Two 5.7 kg batteries stand side by side in a mobile robot, 154 wide together, and rise through a 160 mm wide opening in a mounting plate; this piece keeps them down when the wheels hit a sill, which may lift them with a net 1 g, or 112 N. Their tops are 27 above the plate's upper face and carry an 8 mm foam pad, 30 wide, that should be squeezed by 2.5. The plate has M4 threads 102 to each side of the middle, a technician works from straight above, live poles and a fuse lie at least 35 from the strap's centre line, and 100 are needed a year.

The strap must press on a soft pad and be undone from above, so a hat section fits: a bridge over both batteries with a foot on each side. It is 2 mm steel, 30 wide, laser cut and folded.

The underside of the bridge is 32.5 mm above the plate: 27 for the batteries and 5.5 for the squeezed pad. The legs stand 164 apart inside, clear of the batteries and just outside the 160 opening, so they bear on the plate. The feet reach 112 from the middle, with 4.5 mm holes at 102.

If 112 N is spread over a 166 mm span, the bending moment is 112 x 166 / 8 = 2320 N·mm. On 20 mm³ that is 116 MPa, half of the steel's yield. At 30 wide, the strap also stays 20 mm away from the fuse.

CAD program (build123d, mm):

```python
"""Battery strap."""

import math
from build123d import *

SIDES = (1, -1)  # left, right
CLEAR = {3: 3.4, 4: 4.5, 5: 5.5, 6: 6.6, 8: 9}  # clearance holes, ISO 273 medium
PLATE_T = 3  # the mounting plate, and the bottom plate under the batteries
SKIRT_Z = 30
BOTTOM_TOP = SKIRT_Z + PLATE_T
PILLAR_L = 139
MIDDLE_Z = BOTTOM_TOP + PILLAR_L
MIDDLE_TOP = MIDDLE_Z + PLATE_T
BATTERY = (77, 181, 167)  # 12 V 20 Ah block
BATTERY_Y = -155
BATTERY_TRAY_T = 2
BATTERY_Z = BOTTOM_TOP + BATTERY_TRAY_T
STRAP_W, STRAP_T, STRAP_SCREW_X, PAD_T, PAD_SQUEEZE = 30, 2, 102, 8, 2.5
BAY_W = 160


def rounded(path, radii):
    """Edges of a polyline whose corners are rounded."""
    edges, at = [], path[0]
    for before, corner, after, r in zip(path, path[1:], path[2:], radii):
        a, b = (corner - before).normalized(), (after - corner).normalized()
        back = r * math.tan(math.radians(a.get_angle(b)) / 2)
        edges += [Edge.make_line(at, corner - a * back), Edge.make_tangent_arc(corner - a * back, a, corner + b * back)]
        at = corner + b * back
    return [*edges, Edge.make_line(at, path[-1])]


def folded(points, t, r):
    """Section of a bent sheet. points: corners of its middle line; r: the inside radius, or one for each bend."""
    radii = r if isinstance(r, tuple) else (r,) * (len(points) - 2)
    path = [Vector(p) for p in points]
    lefts = [Vector(0, 0, 1).cross(b - a).normalized() for a, b in zip(path, path[1:])]
    corners = list(zip(lefts, lefts[1:]))
    mitres = [lefts[0], *((a + b) / (1 + a.dot(b)) for a, b in corners), lefts[-1]]
    with BuildSketch(mode=Mode.PRIVATE) as section:
        with BuildLine():
            for side in SIDES:
                add(rounded([p + m * side * t / 2 for p, m in zip(path, mitres)], [v if side * a.cross(b).Z > 0 else v + t for v, (a, b) in zip(radii, corners)]))
            for end in (0, -1):
                Line(path[end] - mitres[end] * t / 2, path[end] + mitres[end] * t / 2)
        make_face()
    return section.sketch


STRAP_SCREWS = [(s * STRAP_SCREW_X, BATTERY_Y) for s in SIDES]

t, x = STRAP_T, BAY_W / 2 + 3
top, end = BATTERY_Z + BATTERY[2] + PAD_T - PAD_SQUEEZE - MIDDLE_TOP + t / 2, STRAP_SCREW_X + 10
with BuildPart() as strap:
    with BuildSketch(Plane.XZ):
        add(folded([(-end, t / 2), (-x, t / 2), (-x, top), (x, top), (x, t / 2), (end, t / 2)], t, t))
    extrude(amount=STRAP_W / 2, both=True)
    with Locations(*[(x, 0, t) for x, _ in STRAP_SCREWS]):
        Hole(CLEAR[4] / 2)

result = strap.part
```
